Under an electric outboard, a ring guards the propeller. The lowest of three fins joins that ring to a band on the motor's body, and touches ground first. Distances count from the propeller's axis and aft from the leg's axis.

- Band: aluminium, 136.4 mm outside diameter, from 28 to 92 mm aft.
- Ring: aluminium, 272 mm outside diameter, from 160 to 235 mm aft.
- The propeller is 250 mm across and turns inside the ring.
- Striking ground pushes the fin's lowest edge aft with up to 1,130 N, before the outboard kicks up.
- Swimmers may touch it. Fresh water.
- Two per boat, 40 a year.

Band and ring are aluminium, so a flat fin of the same weldable kind joins them: 5052 plate, 4 mm thick, profile-cut. It is tumbled, so no sharp edge meets a hand, and coated after welding.

The fin stands on the band from 30 to 90 mm aft and lies along the ring's outside from 160 to 230 mm. It reaches 145 mm below the axis, 9 mm deeper than the ring, and so grounds first. Its front edge slopes back to let weed and logs slide off.

The root is 60 mm long, but the section that bends most, about 50 mm, slants from its aft end to the front edge. The ground force acts 63 mm below that section's middle: 1,130 × 63 = 71 N m on 4 × 50²/6 = 1,670 mm³, or 43 MPa in bending. That ignores the ring's help, and is bearable beside a weld.

The model, in CadQuery:

```python
"""Skeg."""

import cadquery as cq

POD_BODY_D = 130
GUARD_BORE, GUARD_Y, GUARD_T, BAND_Y, FIN_T, SKEG_DEPTH = 266, (160, 235), 3, (28, 92), 4, 145
BAND_BORE = POD_BODY_D + 0.4


def fin(outer_rim):
    """Its x is the radius and its y points aft. It stands on the band and lies on the ring."""
    root, ring = BAND_BORE / 2 + GUARD_T, GUARD_BORE / 2 + GUARD_T
    return (
        cq.Workplane("XY")
        .polyline([
            (root, BAND_Y[0] + 2),
            *outer_rim,
            (ring, outer_rim[-1][1]),
            (ring, GUARD_Y[0]),
            (ring - 14, GUARD_Y[0]),
            (root, BAND_Y[1] - 2),
        ])
        .close()
        .extrude(FIN_T)
    )


def make_skeg():
    return fin([(SKEG_DEPTH - 8, BAND_Y[1] - 15), (SKEG_DEPTH, BAND_Y[1] + 5), (SKEG_DEPTH, GUARD_Y[1] - 5)])


result = make_skeg()
```
